Sheet covers run along both sides of a robot's floor track, each on four ribs, 960 a year. Distances count from the track's centre line and heights from the floor: the cover's inside faces lie at 461.5 and 1,298.5 out and 428.5 up, its screws are M5 at heights of 90 and 370 outside and 240 and 370 inside, and the rib stands on a steel tie at height 32 with M8 threads at 1,020 and 1,080, in line with the cover's screws. A moving arm with its cables sweeps past up to height 180 from the inner wall out to 580, and up to 365 from there to 900, so no rib can stand on the floor there. Under each cover's two end ribs, damper holders stand 197 high from 477 to 558 out. Each rib carries 23 kg of cover and a hand leaning with 200 N on the inner edge, but nobody steps on it.

The rib has to reach over the moving arm from a foot that stands wholly outside it. It is therefore a bracket shaped like a gallows, laser cut from 5 mm S235 with four folded flanges.

- **Leg:** from 995 mm outward at full height, with a 150 x 230 window to save weight.
- **Top arm:** its lower edge is at 373, 8 mm above the moving arm. Web and flange together are 55 mm high. 200 N at the inner edge gives 96 N m where the arm meets the leg, about 26 MPa. With all 23 kg of the cover hung there too, it would be 204 N m and about 55 MPa, well under the steel's 235.
- **Inner end:** it drops to 210 mm to reach the cover's lower screw and stays clear of what passes below, and 13 mm above the damper holders.
- **Flanges:** 42 wide, one each for foot, outer wall, top and inner wall. They give the cover flat seats and carry the M5 threads, so the cover is screwed on from outside without nuts.

The model, in FreeCAD:

```python
"""Cover rib. Lies flat: x is the distance from the track's middle, y the height."""

import FreeCAD as App
import Part
from FreeCAD import Vector
import math

CLEAR = {3: 3.4, 4: 4.5, 5: 5.5, 6: 6.6, 8: 9, 10: 11, 12: 13.5, 16: 17.5, 20: 22}
EAST = Vector(1, 0, 0)
WEST = Vector(-1, 0, 0)
SOUTH = Vector(0, -1, 0)
TRACK_WIDTH = 2600
CHANNEL = 920
COVER_TOP = 430
COVER_T = 1.5
COVER_SCREW_Z = {"outer": (90, 370), "inner": (240, 370)}
TIE_TOP = 32
RIB_T = 5
RIB_FLANGE = 42
RIB_BACK = 28
RIB_FOOT_Y = (1020, 1080)
CHAIN_TOP = 343


def hole(places, side, d, depth):
    """Cylinders that go in from each place on the given side."""
    return [Part.makeCylinder(d / 2, depth, place, -side) for place in places]


def outline(points, height, radius):
    """A plate from z = 0 with a polygon's shape and rounded corners."""
    corners = [Vector(x, y, 0) for x, y in points]
    plate = Part.Face(Part.makePolygon(corners + corners[:1])).extrude(Vector(0, 0, height))
    return plate.makeFillet(radius, [e for e in plate.Edges if e.BoundBox.ZLength > height / 2])


def slab(xs, ys, height, radius):
    """A box from z = 0 with round upright edges."""
    return outline([(xs[0], ys[0]), (xs[1], ys[0]), (xs[1], ys[1]), (xs[0], ys[1])], height, radius)


def flange(a, b, height, t, r):
    """Folds a flange up from the edge a to b of a sheet that lies on the edge's left, from z = 0 to t."""
    a, b = Vector(*a, 0), Vector(*b, 0)
    out = (b - a).cross(Vector(0, 0, 1)).normalize()

    def at(u, v):
        return a + out * u + Vector(0, 0, v)

    R = r + t
    c = math.sqrt(0.5)
    section = Part.Wire([
        Part.Arc(at(0, 0), at(R * c, R - R * c), at(R, R)).toShape(),
        Part.LineSegment(at(R, R), at(R, height)).toShape(),
        Part.LineSegment(at(R, height), at(r, height)).toShape(),
        Part.LineSegment(at(r, height), at(r, R)).toShape(),
        Part.Arc(at(r, R), at(r * c, R - r * c), at(0, t)).toShape(),
        Part.LineSegment(at(0, t), at(0, 0)).toShape(),
    ])
    return Part.Face(section).extrude(b - a)


t, bend = RIB_T, 2 * RIB_T
inner, outer = CHANNEL / 2 + COVER_T + bend, TRACK_WIDTH / 2 - COVER_T - bend
foot, top = TIE_TOP + bend, COVER_TOP - COVER_T - bend

part = outline([(995, foot), (outer, foot), (outer, top), (inner, top), (inner, 210), (inner + 40, 210), (inner + 70, CHAIN_TOP + 30), (940, CHAIN_TOP + 30), (995, CHAIN_TOP - 25)], t, 3)
part = part.cut(slab((1070, 1220), (110, 340), t, 30))
part = part.multiFuse([
    flange((1000, foot), (1100, foot), RIB_FLANGE, t, t),
    flange((outer, 60), (outer, 400), RIB_FLANGE, t, t),
    flange((outer - 20, top), (inner + 20, top), RIB_FLANGE, t, t),
    flange((inner, 400), (inner, 220), RIB_FLANGE, t, t),
]).removeSplitter()

holes = hole([Vector(y, TIE_TOP, RIB_BACK) for y in RIB_FOOT_Y], SOUTH, CLEAR[8], t)
holes += hole([Vector(outer + bend, z, RIB_BACK) for z in COVER_SCREW_Z["outer"]], EAST, 5, t)
holes += hole([Vector(inner - bend, z, RIB_BACK) for z in COVER_SCREW_Z["inner"]], WEST, 5, t)

result = part.cut(holes)
Part.show(result)
```
